Each wheel of a tracked pool robot needs a closed cap that keeps fingers and leaves out of its spokes and hides the screw on its hub. A dealer prises it off to reach that screw. The datum is the wheel's outer face; z outward. The wheel's rim has a bore of 60.6 mm radius with a groove to 61.15 mm, from z = -2.45 to -4.4. Its face runs from a 61.1 mm radius out to 69 mm. The track's belt overhangs that face by 3 mm at a 69 mm radius. The hub screw's head ends at z = -3.8. The cap turns with the wheel at 23 rpm, rubs along pool walls, and lives in sun and chlorinated water. 240,000 are needed a year.

The cap must hold through knocks yet come off whole, so the snap is short and sloped on both sides. A skirt of 60.45 mm radius centres in the rim. Four beads, each 8 mm wide, stand out to 61.0 mm and take 0.4 mm of the groove's edge. Their backs slope by 45 degrees, so a blade under the lip lifts the cap edge by edge. The skirt is about 1.4 mm thick, to give way. I expect about 80 N to press it on, to be tested.

The cap is 134 mm across, which leaves 2 mm to the belt. Its lip leaves 1.6 mm for the blade. A broad bevel runs from the lip up to a flat face at z = 8, to slide along walls. The 2.5 mm face stays 9 mm clear of the hub screw.

ABS takes knocks; its ageing in sun must be tested. Two splits form the skirt and its beads.

CAD program (OpenSCAD, mm):

```openscad
// Wheel cover.

$fn = 360;

WALL = 2.5;
WIDTH = 360;
WHEEL_X = 140;
WHEEL_WIDTH = 32;
RIM_IN = 60.4;
COVER_X = WHEEL_X + WHEEL_WIDTH;
COVER_R = 67;
COVER_FACE_R = 55;
COVER_LIP = 1.6;
COVER_BEADS = 4;
COVER_BEAD = 8;

face = WIDTH / 2 - COVER_X;

// The arc of radius r that rounds corner p between its neighbours a and b
function rounded(a, p, b, r, steps = 24) =
    let (
        u = (a - p) / norm(a - p),
        v = (b - p) / norm(b - p),
        half = acos(u * v) / 2,
        centre = p + (u + v) / norm(u + v) * r / sin(half),
        from = p + u * r / tan(half) - centre,
        to = p + v * r / tan(half) - centre,
        start = atan2(from[1], from[0]),
        end = atan2(to[1], to[0])
    )
    [for (k = [0 : steps])
        let (t = start + (end - start) * k / steps)
        centre + r * [cos(t), sin(t)]];

module cover_section() {
    polygon(concat(
        [[0, face], [COVER_FACE_R, face]],
        rounded([COVER_FACE_R, face], [COVER_R - 0.1, 3.6], [COVER_R, COVER_LIP], 1),
        [
            [COVER_R, COVER_LIP],
            [RIM_IN + 1.8, COVER_LIP - 0.1],
            [RIM_IN + 1.8, 0],
            [RIM_IN + 0.05, -0.05],
            [RIM_IN + 0.05, -4.9],
            [RIM_IN - 0.3, -5.6],
            [RIM_IN - 1.3, -5.6],
            [RIM_IN - 1.5, 4],
            [COVER_FACE_R - 0.5, face - WALL],
            [0, face - WALL]
        ]
    ));
}

module bead() {
    intersection() {
        rotate_extrude()
            polygon([
                [RIM_IN - 0.5, -1.8],
                [RIM_IN + 0.6, -2.9],
                [RIM_IN + 0.6, -3.7],
                [RIM_IN - 0.5, -5.5]
            ]);
        translate([RIM_IN - 2, -COVER_BEAD / 2, -6])
            cube([4, COVER_BEAD, 6]);
    }
}

union() {
    rotate_extrude()
        cover_section();

    // Short beads on the skirt snap into the wheel's rim; their backs slope, so that the cover can be prised off to reach the hub screw
    for (k = [0 : COVER_BEADS - 1])
        rotate([0, 0, 360 * k / COVER_BEADS])
            bead();
}
```
